Between the cylinder and the cap of an air gripper lies a flat seal. Positions are from the cylinder's axis, in the joint's plane.
- It lies in a recess 0.8 mm deep: a ring from the 58.6 mm bore out to 68 mm, and a bay 34 mm wide that runs to the front edge (270°). Metal bears beside it.
- The cap is 80 mm round. At 90, 210 and 330° it has flats at radius 37.7, each with a 16 mm scallop centred at radius 41, which opens the recess's outer wall.
- A 57.6 mm piston passes through and must never touch it.
- Two 2.5 mm air ways at x ±11, y −32 must stay open.
- M4 screws pass at radius 34, at 270° ±38, 77, 104 and 160°; M6 bolts at radius 35, 30°, 150° and 270°; 5 mm dowels at radius 35, 0° and 180°.
- It holds 6.5 bar and meets oil and coolant. 500 a year.

NBR-bound cork stands the oil, and a flat shape can be cut from sheet without a mould. The sheet is 1 mm thick, so the 0.8 mm recess squeezes it by 20%.

Solid rubber keeps its volume: what it loses in height it gains in width. Cork gives way and spreads less, but the ring is cut as if it were solid: narrower than its room, 59.6 mm inside and 65.6 mm outside, it spreads without reaching the piston. Four tabs, 3 mm wide, reach to 0.2 mm from the recess wall and centre the loose ring.

The air holes are 5 mm, twice the drillings, and sit 0.5 mm each way toward the bay's corners, because the squeezed sheet creeps into them. At the front bolt a slot of 13.2 × 6.6 mm replaces a round hole and gives the bay room to spread.

The part in build123d (millimetres):

```python
"""Cap gasket."""

from math import cos, radians, sin
from build123d import *

FRONT = 270
JAW_ANGLES = (90, 210, 330)
WEB_ANGLES = (FRONT, 30, 150)
GASKET_T = 1
CLEAR = {3: 3.4, 4: 4.5, 5: 5.5, 6: 6.6}  # ISO 273 medium holes
BODY_D = 80
BOLT_R = 35  # three M6 bolts and two dowels on a 70 circle
PORT_X = 11
AIR_Y = -32
BAY_W = 34  # the recess's bay, round the air ways
CAP_RECESS_D, CAP_GASKET_ID, CAP_GASKET_OD = 68, 59.6, 65.6  # the squeezed ring fills at most 79% of its recess, and clears the piston's land
GASKET_AIR_D, GASKET_AIR_SHIFT = 5, 0.5  # set toward the bay's corners, these holes take the spreading sheet and leave the air ways open
CAP_GASKET_PLAY, TAB_W, TAB_ANGLES = 0.2, 3, (55, 125, 223, 317)  # tabs centre the ring
CAP_FLAT_R, SCALLOP_D, SCALLOP_R = 37.7, 16, 41
CAP_SCREW_R = 34
CAP_SCREW_ANGLES = [FRONT + side * a for a in (38, 77, 104, 160) for side in (-1, 1)]
DOWEL_ANGLES = (0, 180)
OUT = (Align.MIN, Align.CENTER)


def polar(r, angle, across=0):
    a = radians(angle)
    return (r * cos(a) - across * sin(a), r * sin(a) + across * cos(a))


BOLTS = [polar(BOLT_R, a) for a in WEB_ANGLES]
DOWELS = [polar(BOLT_R, a) for a in DOWEL_ANGLES]
CAP_SCREWS = [polar(CAP_SCREW_R, a) for a in sorted(CAP_SCREW_ANGLES)]
GASKET_AIR_HOLES = [(side * (PORT_X + GASKET_AIR_SHIFT), AIR_Y - GASKET_AIR_SHIFT) for side in (1, -1)]


def around(angles, r=0):
    """Places at radius r, each with its x pointing outward."""
    return [Rot(0, 0, a) * Pos(r, 0) for a in angles]


def cap_outline():
    with BuildSketch() as outline:
        Circle(BODY_D / 2)
        with Locations(around(JAW_ANGLES, CAP_FLAT_R)):
            Rectangle(BODY_D, BODY_D, align=OUT, mode=Mode.SUBTRACT)
        with Locations(around(JAW_ANGLES, SCALLOP_R)):
            Circle(SCALLOP_D / 2, mode=Mode.SUBTRACT)
    return outline.sketch


def recess_outline(d=CAP_RECESS_D, bay=BAY_W):
    """The cap gasket's room: a ring round the bore, and a bay round the air ways."""
    with BuildSketch() as outline:
        Circle(d / 2)
        Rectangle(bay, BODY_D, align=(Align.CENTER, Align.MAX))
    return outline.sketch


with BuildPart() as gasket:
    with BuildSketch():
        add(recess_outline(CAP_GASKET_OD, BAY_W - 2 * CAP_GASKET_PLAY))
        with Locations(around(TAB_ANGLES)):
            Rectangle(CAP_RECESS_D / 2 - CAP_GASKET_PLAY, TAB_W, align=OUT)
        add(cap_outline(), mode=Mode.INTERSECT)
        Circle(CAP_GASKET_ID / 2, mode=Mode.SUBTRACT)
        for places, d in ((BOLTS[1:], CLEAR[6]), (CAP_SCREWS, CLEAR[4]), (DOWELS, CLEAR[5]), (GASKET_AIR_HOLES, GASKET_AIR_D)):
            with Locations(places):
                Circle(d / 2, mode=Mode.SUBTRACT)
        # A window at the front bolt lets the bay spread
        with Locations(BOLTS[0]):
            SlotOverall(2 * CLEAR[6], CLEAR[6], mode=Mode.SUBTRACT)
    extrude(amount=GASKET_T)

result = gasket.part
```
